This conductor collects current from two diodes of a bridge rectifier and leads it to the plus terminal. It is bonded flat on a 41 x 35 mm ceramic tile. Datum: tile centre.

- Diode chips, 7 x 7 mm, cathode down, centred at (±15, -6). Each gives 35 A RMS and 26 W.
- Terminal foot: x -10 to -3, y -15.5 to -12.2; it carries 50 A.
- Keep 1.5 mm from the tile's edge and from all other copper.
- AC copper starts at y = 4 and lies above it.
- Minus copper must reach two clip feet, 5 mm in x by 3 mm in y, centred at (±5, -6), and a terminal foot at x 3 to 10, y -15.5 to -12.2. These three lands must be joined to each other.
- Other copper on the tile is 0.3 mm thick.
- Reverse peaks of 1,400 V, under silicone gel.
- 100,000 a year.

The minus lands sit between the two diodes, so the track goes round them. A band 5 mm wide crosses the tile from x = -19 to 19, between y = -2.5 and 2.5. A bay 8.25 mm wide drops from each end to hold a chip. The left bay runs on to y = -16 and turns inward to the terminal foot. The right bay stops at y = -10.

Copper 0.3 mm thick matches the rest of the tile. The right chip's 35 A crosses 21.5 mm of band with a section of 1.5 mm². That is about 0.25 mΩ and 0.3 W, which the ceramic carries away.

Its edges leave 1.5 mm to the AC copper and the same strip for the minus copper. Gaps that wide let the track be blanked from foil before bonding. All corners have 0.5 mm radii.

The part in build123d (millimetres):

```python
"""Plus track."""

from build123d import *

ceramic_l = 41
ceramic_w = 35
foil_t, foil_r, margin, gap = 0.3, 0.5, 1.5, 1.5
band_w, bay_x, minus_y, plus_y = 5, 10, -8.5, -10  # band's width; middle of the gap between a chip's bay and the minus copper; lower edges of the left minus land and of the right bay
foil_x, foil_y = ceramic_l / 2 - margin, ceramic_w / 2 - margin
g, band = gap / 2, band_w / 2
plus_track = [(-foil_x, -foil_y), (-g, -foil_y), (-g, minus_y - gap), (-bay_x - g, minus_y - gap), (-bay_x - g, -band),
              (bay_x + g, -band), (bay_x + g, plus_y), (foil_x, plus_y), (foil_x, band), (-foil_x, band)]
outline = plus_track

with BuildPart() as copper:
    with BuildSketch() as plan:
        Polygon(*outline, align=None)
        fillet(plan.vertices(), foil_r)
    extrude(amount=foil_t)

result = copper.part
```
